End plate of a linear stage: it holds the screw's thrust bearing and the motor bracket.

Positions (across, up) from the screw axis:
- Base end face: M3 threads at (±21, -6.2) and (±10, -17.3); 3 mm dowels at (±17.5, -16.5), 3 mm out. They must place the bearing exactly.
- Bearing sleeve, from the base side: 20.98 across, flange 24 x 1.5, 10.4 long; its flange lies 0.1 under the inner face, its nose 1 mm out as the bracket's pilot
- Bearing retainer, inner face: M2.5 screws at (±11, -10), and through the bumpers at 21° and 159° on a 32 mm circle
- Bracket: M3 at 0°, 180° and 270° on that circle; lid on two M2.5 in the top edge, 24 apart
- Sensor slots in the base, from 25.4 outward and -15.75 to -9.75 high, stay open
- Bed at -21.5; top at most 18.5; width 60
- 890 N both ways; bumper blows of 1.8 kN or more outward
- 500 a year

Sleeve length and pilot height fix the thickness: 10.4 + 0.1 - 1 = 9.5 mm. The plate is milled from 6061-T6 bar on both sides, with dowel holes and sleeve bore in one set-up, as they place the screw.

One dowel enters a round 3.02 hole, the other a slot 3.02 high and 3.6 long, so spacing errors can't jam them. The 21 mm bore has a recess 24.4 x 1.6 for the sleeve's flange, which carries outward thrust straight into the plate. The top stands 13.5 above the axis and leaves 1.3 mm over that recess.

Below -9.5 the plate narrows to 42 mm, which leaves the slots open. It ends 0.5 mm above the bed.

All four base screws lie below the axis, so outward thrust prises the plate about its lower edge: 890 x 21 / (2 x 14.8) = 630 N on each upper screw. A bumper blow brings at least 1,800 x 26.7 / (2 x 14.8) = 1.6 kN. An M3 at 1 N m clamps with only about 1.6 kN, so the blow is to be tested.

CAD program (CadQuery, mm):

```python
"""Drive plate."""

import math
import cadquery as cq

WIDTH = 60
LEAD_IN = 0.3  # chamfer at the dowel hole, the dowel slot and the sleeve's bore
PITCH = {2: 0.4, 2.5: 0.45, 3: 0.5}
CLEAR = {2: 2.4, 2.5: 2.9, 3: 3.4}
RUN_OUT = 2  # pitches drilled past a blind thread
M3_SINK_D = 6
DRIVE_T = 9.5
DRIVE_TOP = 13.5
PLATE_STEP = -9.5
PLATE_BOTTOM = -21
PLATE_FOOT_W = 42
PLATE_R = 1.5
PLATE_STEP_R = 2.5
PLATE_FOOT_R = 0.5
END_SCREWS = [(s * u, v) for u, v in ((21, -6.2), (10, -17.3)) for s in (-1, 1)]
DRIVE_SINK = 3.7
DOWEL_D = 3
DOWEL_OUT = 3
DOWELS = [(s * 17.5, -16.5) for s in (-1, 1)]
DOWEL_HOLE = DOWEL_D + 0.02  # in the drive plate: one reamed hole places its bearing, and one slot of that width levels it
DOWEL_SLOT = 3.6
DOWEL_ROOM = 1  # hole beyond each end of a dowel
FACE_CIRCLE = 32
MOTOR_ANGLES = (0, 180, 270)
BUMPER_ANGLES = (21, 159)
LID_SPAN = 24  # holes for the lid of the motor bracket
LID_THREAD = 4
SLEEVE_D = 21  # also the pilot of the motor bracket
SLEEVE_SINK = 0.1  # under the plate's inner face, so that the retainer bears on the outer ring alone
SLEEVE_FLANGE_D = 24
SLEEVE_FLANGE_T = 1.5
SLEEVE_RECESS_D = SLEEVE_FLANGE_D + 0.4
SLEEVE_RECESS = SLEEVE_FLANGE_T + SLEEVE_SINK
RETAINER_SCREWS = [(s * 11, -10) for s in (-1, 1)]
RETAINER_THREAD = 6.5


def on_circle(d, angles):
    return [(d / 2 * math.cos(math.radians(a)), d / 2 * math.sin(math.radians(a))) for a in angles]


MOTOR_HOLES = on_circle(FACE_CIRCLE, MOTOR_ANGLES)
DRIVE_BUMPERS = on_circle(FACE_CIRCLE, BUMPER_ANGLES)
LID_HOLES = [(s * LID_SPAN / 2, 0) for s in (-1, 1)]


def core(d):
    return d - PITCH[d]


def drilled(d, depth):
    return depth + RUN_OUT * PITCH[d]


def blind_thread(mouths, d, depth):
    """The space of a blind thread, along the normal from each of the mouths."""
    drill = mouths.circle(core(d) / 2).extrude(drilled(d, depth))
    thread = mouths.circle(d / 2).extrude(depth)
    return drill.union(thread)


def plate_blank(top, thickness):
    """The plate without its holes; its top is measured from the screw's axis."""
    return (
        cq.Workplane("XY")
        .polyline([
            (-WIDTH / 2, top),
            (-WIDTH / 2, PLATE_STEP),
            (-PLATE_FOOT_W / 2, PLATE_STEP),
            (-PLATE_FOOT_W / 2, PLATE_BOTTOM),
            (PLATE_FOOT_W / 2, PLATE_BOTTOM),
            (PLATE_FOOT_W / 2, PLATE_STEP),
            (WIDTH / 2, PLATE_STEP),
            (WIDTH / 2, top),
        ])
        .close()
        .extrude(thickness)
        .edges("|Z")
        .edges(cq.selectors.BoxSelector(
            (-PLATE_FOOT_W / 2 - 1, PLATE_STEP - 1, 0),
            (PLATE_FOOT_W / 2 + 1, PLATE_STEP + 1, thickness),
        ))
        .fillet(PLATE_STEP_R)
        .edges("|Z and (<X or >X)")
        .fillet(PLATE_R)
        .edges("|Z and <Y")
        .fillet(PLATE_FOOT_R)
    )


plate = plate_blank(DRIVE_TOP, DRIVE_T)

# Round dowel hole and dowel slot, with their lead-ins
dowel_depth = DOWEL_OUT + DOWEL_ROOM
dowel_slot = cq.Workplane("XY").center(*DOWELS[0]).slot2D(DOWEL_SLOT, DOWEL_HOLE).extrude(dowel_depth)
dowel_hole = cq.Workplane("XY").center(*DOWELS[1]).circle(DOWEL_HOLE / 2).extrude(dowel_depth)
plate = (
    plate.cut(dowel_slot)
    .cut(dowel_hole)
    .edges(cq.selectors.BoxSelector(
        (DOWELS[0][0] - 2.5, DOWELS[0][1] - 2.5, -0.1),
        (DOWELS[1][0] + 2.5, DOWELS[1][1] + 2.5, 0.1),
    ))
    .chamfer(LEAD_IN)
)

# Seat of the sleeve
plate = (
    plate.cut(cq.Workplane("XY").circle(SLEEVE_D / 2).extrude(DRIVE_T))
    .cut(cq.Workplane("XY").circle(SLEEVE_RECESS_D / 2).extrude(SLEEVE_RECESS))
    .edges(cq.selectors.BoxSelector((-1, -1, SLEEVE_RECESS - 0.1), (1, 1, SLEEVE_RECESS + 0.1)))
    .edges(cq.selectors.RadiusNthSelector(0))
    .chamfer(LEAD_IN)
)

# Through holes
plate = (
    plate.faces(">Z")
    .workplane(origin=(0, 0, DRIVE_T))
    .pushPoints(END_SCREWS)
    .cboreHole(CLEAR[3], M3_SINK_D, DRIVE_SINK)
    .faces(">Z")
    .workplane(origin=(0, 0, DRIVE_T))
    .pushPoints(MOTOR_HOLES)
    .hole(3)
    .faces(">Z")
    .workplane(origin=(0, 0, DRIVE_T))
    .pushPoints(DRIVE_BUMPERS)
    .hole(2.5)
)

# Blind threads for the retainer and the lid
retainer_mouths = cq.Workplane("XY").pushPoints(RETAINER_SCREWS)
lid_mouths = cq.Workplane("XZ", origin=(0, DRIVE_TOP, DRIVE_T / 2)).pushPoints(LID_HOLES)
plate = plate.cut(blind_thread(retainer_mouths, 2.5, RETAINER_THREAD)).cut(blind_thread(lid_mouths, 2.5, LID_THREAD))

result = plate
```
